- Connects a solar panel's top rail to the prop that holds the panel up.
- Rail: 31.75 mm square aluminium box tube with a 2.4 mm wall. The joint is permanent.
- Datum: the middle of the rail's back face. The pin, an M10 screw, lies 30 mm down the panel's slope from it and 19.5 mm off the face.
- Prop: its force runs along the line from the pin to the datum. Its end is 3.2 mm thick and lies flat against one side of this part.
- Load, push or pull: 1.5 kN in a hard landing with drift. Peaks while the deck rings are estimated at 3.3 kN.
- Two a year; outdoors.

Since the prop aims at the middle of the joint, its force only pushes and pulls in the lug's own plane. A flat plate will do: 6.35 mm 6061-T6, laser-cut and welded edge-on to the rail.

The seat is 27.75 mm long, 2 mm short of the rail's edge at each end, which leaves room for the weld to run round. The eye has a 14 mm radius about an 11 mm hole.

What remains is the sideways offset. The middle of the prop's end lies (3.2 + 6.35) / 2 = 4.8 mm from the middle of the lug. The neck beside the weld is 21 mm wide. At 1.5 kN it bends to 1.5 × 4.8 / 0.141 = 51 MPa.

The 3.3 kN peak makes 16 N m. The softened neck starts to yield there, but it bends freely only at 21 × 6.35² / 4 × 105 MPa = 22 N m.

CAD program (build123d, mm):

```python
"""Panel prop lug.

X runs up the panel's slope from the panel's lower edge, Y away from the rail's back face, Z through the plate.
The datum, the middle of the rail's back face, lies at X = 974.125, Y = 0.
"""

from math import cos, radians, sin
from build123d import *

SKIN = 1.52
PLATE = 6.35
CLEAR = {3: 3.2, 4: 4.5, 5: 5.5, 6: 6.6, 8: 9, 10: 11, 12: 12.5}
FIT_UP = 0.2
DECK_TOP = 918
CLEAT_PIN = 22
CLEAT_Z = DECK_TOP + CLEAT_PIN
PANEL_W = 990
PANEL_TILT = 55
PANEL_AT = 1556
PANEL_Z = 955
RAIL = 31.75
PANEL_LUG_R = 14
PROP_AT = 1000
PROP_LUG_REACH = 36  # from the middle of the lug's weld to its pin, along the prop
X, Y, Z = Vector(1, 0, 0), Vector(0, 1, 0), Vector(0, 0, 1)


def frame(origin, z_dir, x_dir=None):
    return Plane(origin, x_dir=x_dir, z_dir=z_dir).location


def point(at, *xyz):
    return (at * Pos(*xyz)).position


PANEL = frame((PANEL_AT, 0, PANEL_Z), (sin(radians(PANEL_TILT)), 0, cos(radians(PANEL_TILT))), Y)
PROP_FOOT, PROP_AIM = Vector(PROP_AT, 0, CLEAT_Z), point(PANEL, 0, PANEL_W - RAIL / 2, -SKIN - RAIL)
PROP_WAY = (PROP_AIM - PROP_FOOT).normalized()
PROP_PIN = PROP_AIM - PROP_WAY * PROP_LUG_REACH
seat = PANEL_W - RAIL
pin_at = PROP_PIN.X
pin_z = PROP_PIN.Z
wrap = 0

pin = point(PANEL.inverse(), pin_at, 0, pin_z)
eye = Vector(pin.Y, -pin.Z - SKIN - RAIL)
aim = (eye - Vector(seat + RAIL / 2, 0)).normalized() * PANEL_LUG_R
if wrap:
    flank = [(seat + RAIL + FIT_UP, 0), (seat + RAIL + FIT_UP, -wrap), (eye.X + PANEL_LUG_R, -wrap), eye + X * PANEL_LUG_R]
else:
    flank = [(seat + RAIL - 2, 0), (seat + RAIL - 2, 6), eye + aim.cross(Z)]
with BuildPart() as lug:
    with BuildSketch():
        with BuildLine():
            Polyline((seat + 2, 0), *flank)
            ThreePointArc(flank[-1], eye + aim, eye - aim.cross(Z))
            Line(eye - aim.cross(Z), (seat + 2, 0))
        make_face()
        with Locations(eye):
            Circle(CLEAR[10] / 2, mode=Mode.SUBTRACT)
    extrude(amount=PLATE)

result = lug.part
```
